Upright 5 mm hanger plates carry a mower's deck. On a 45° bank the deck's weight can push a hanger sideways with about 170 N, at a pin up to 190 mm above the deck. A brace is wanted between the hanger's outer face and the deck, in line with each pin. From that face and the top of the 3 mm deck as datum, the deck's vertical side sheet begins 31.5 mm out, and the hanger's stiffening rib is 45 mm high. The chassis plate stands 40 mm out, and the deck moves up and down past it. Four per machine make 1,200 a year. Wet grass collects here.

A side push of 170 N at 190 mm is 32 Nm, which a 5 mm hanger should not pass into a thin deck at one line. Reaching out the full 31.5 mm turns it into a couple of about 1 kN, with its outer end right beside the deck's side sheet, where the deck is stiff. It also keeps 8.5 mm from the chassis.

The plate is 5 mm S235, as high as the rib at 45 mm, and slopes down to 8 mm at its outer edge. The blunt 8 mm ends leave metal to weld. A 12 mm tab stands in a slot of the deck and locates it without a jig; it reaches 2.5 mm down, so it ends short of the deck's underside. Laser cutting gives the shape in one step.

CAD program (build123d, mm):

```python
"""Hanger gusset. It stands on the deck at z = 0, from a hanger at y = 0 to the deck's side."""

import math
from build123d import *

TAB_SHORT = 0.5
CRANK_Y, CRANK_T = 264, 8
BUSH_FLANGE = 3
HANGER_T = 5
STRINGER_H = 45
STRINGER_END = 8
GUSSET_TAB = 12
HANGER_Y = CRANK_Y - CRANK_T / 2 - 1 - BUSH_FLANGE - HANGER_T / 2
DECK_T = 3
DECK_IN = 575


def outline(*corners):
    """A face through corners (u, v) or (u, v, radius)."""
    points, ends = [Vector(c[0], c[1]) for c in corners], []
    for k, (p, corner) in enumerate(zip(points, corners)):
        back, on = (points[k - 1] - p).normalized(), (points[(k + 1) % len(points)] - p).normalized()
        radius, half = corner[2] if len(corner) > 2 else 0, math.radians(back.get_angle(on)) / 2
        reach = radius / math.tan(half)
        ends.append((p + back * reach, p + (back + on).normalized() * (radius / math.sin(half) - radius) if radius else None, p + on * reach))
    with BuildSketch() as sketch:
        with BuildLine():
            for k, (start, middle, end) in enumerate(ends):
                if (start - ends[k - 1][2]).length > 1e-6:
                    Line(ends[k - 1][2], start)
                if middle is not None:
                    ThreePointArc(start, middle, end)
        make_face()
    face = sketch.sketch.face()
    return face if face.normal_at().Z > 0 else -face


GUSSET_Y = HANGER_Y + HANGER_T / 2
GUSSET_W = DECK_IN / 2 - GUSSET_Y


def tab_sections(tabs, play=0.0):
    """The sections of tabs (u, v, length, height), or with play their slots."""
    with BuildSketch() as sketch:
        for u, v, length, height in tabs:
            with Locations((u, v)):
                Rectangle(length + play, height + play)
    return sketch.sketch


with BuildPart() as gusset:
    with BuildSketch(Plane.YZ):
        add(outline((0, 0), (GUSSET_W, 0), (GUSSET_W, STRINGER_END), (STRINGER_END, STRINGER_H), (0, STRINGER_H)))
        add(tab_sections([(GUSSET_W / 2, 0, GUSSET_TAB, 2 * (DECK_T - TAB_SHORT))]))
    extrude(amount=HANGER_T / 2, both=True)

result = gusset.part
```
